- First winding of a mains transformer. It takes 230 V, or 245 V where the supply runs high, at 0.78 A.
- The core gives 0.51 V a turn.
- Wound on a plastic tube, 35.4 × 57.2 mm with 1.5 mm corners, between taped margins 36.5 mm apart.
- Beside the core, other windings leave it 5.7 mm of build. In front there is over 1 mm more.
- Datum for leads: the tube's middle. They leave upward at the front: high-supply start near x = −10, the common 0 V connection near x = −4, the 230 V end near x = +3.
- Leads wear sleeves 1 mm across.
- Stock enamelled wire only, at about 3.5 A/mm².
- One per unit, 20,000 units a year.

245 V at 0.51 V a turn needs 480 turns. Stock wire of 0.53 mm has 0.221 mm² and carries 0.78 A at 3.5 A/mm². With grade 2 enamel, 60 turns fill the 36.5 mm, so the winding has eight layers. An even number brings start and finish out at the same, upper end.

Eight layers, with 9% allowed for the wire bowing on the flat sides, build to 5.2 mm. That is inside the 5.7 mm. The corner radius grows faster than the build because wire lies tighter at the corners.

The 0 V connection comes after 30 turns, halfway across the first layer. A loop is drawn out there and cut. Its two sleeved legs run up side by side across the layer in passages 1.1 × 1.5 mm and 18 mm deep. They lie on the front, outside the core window, where the extra build is allowed.

The part in FreeCAD (millimetres):

```python
"""Inner primary."""

import FreeCAD as App
import Part
from FreeCAD import Vector
from math import radians, tan

DRAFT = 0.5
SLOPE = tan(radians(DRAFT))
CORE_W = 96
STACK = 54
LEG, WINDOW_H = CORE_W / 6, CORE_W / 2
TUBE_X, TUBE_Y, TUBE_R, TUBE_H = LEG + 1.7, STACK / 2 + 1.6, 1.5, WINDOW_H - 0.4
FLANGE_Y = 44.5
FLANGE_T = 1.5
FLANGE_Z = 0.7
ROOM_Z0, ROOM_Z1 = FLANGE_Z + FLANGE_T + FLANGE_Y * SLOPE, TUBE_H - FLANGE_T - FLANGE_Y * SLOPE
ROOM_H = ROOM_Z1 - ROOM_Z0
PITCH = 7.5
PRIMARY_MARGIN = 3.3
ROUNDING = 1.2  # the wire lies tight at the corners and bows 9% on the flats, so the radius grows faster than the build
CROSSOVER = 1.2  # more build outside the core, where the primary's taps cross its layers
PRIMARY_INNER, BARRIER = (0, 5.2), (7.7, 8.1)  # 8 layers of wire
TAP_0 = (1.1, 18)  # build and depth at which the 0 V leads leave their layer
PASSAGE_W, PASSAGE_L = 1.1, 1.5  # room of a sleeve under the tape
POLE_X = 3.6
BAR_T = 0.91


def contour(build):
    """Half width, half depth and corner radius of the coil at this build."""
    head = build + CROSSOVER * min(1, build / BARRIER[0])
    return TUBE_X + build, TUBE_Y + head, TUBE_R + ROUNDING * head


def block(build, height):
    """The coil's contour at this build, as a solid block."""
    x, y, radius = contour(build)
    box = Part.makeBox(2 * x, 2 * y, height, Vector(-x, -y, 0))
    return box.makeFillet(radius, [e for e in box.Edges if e.BoundBox.ZLength > height / 2])


def passage(x, y, top, depth):
    """Room of a sleeved lead, from the winding's edge down."""
    r = PASSAGE_W / 2
    s = PASSAGE_L / 2 - r
    a, b = Vector(x + r, y - s, top), Vector(x + r, y + s, top)
    c, d = Vector(x - r, y + s, top), Vector(x - r, y - s, top)
    slot = Part.Wire([
        Part.LineSegment(a, b).toShape(),
        Part.Arc(b, Vector(x, y + s + r, top), c).toShape(),
        Part.LineSegment(c, d).toShape(),
        Part.Arc(d, Vector(x, y - s - r, top), a).toShape(),
    ])
    return Part.Face(slot).extrude(Vector(0, 0, -depth))


height = ROOM_H - 2 * PRIMARY_MARGIN
inside, outside = PRIMARY_INNER
ring = block(outside, height).cut(block(inside, height))

# the two legs of the tap's loop, in line with the flanks of the 0 V pole's hook
build, down = TAP_0
pole = -PITCH + POLE_X
for flank in (-1, 1):
    x = pole + flank * (BAR_T + PASSAGE_W) / 2
    ring = ring.cut(passage(x, -contour(build)[1], height, down))

result = ring
Part.show(result)
```
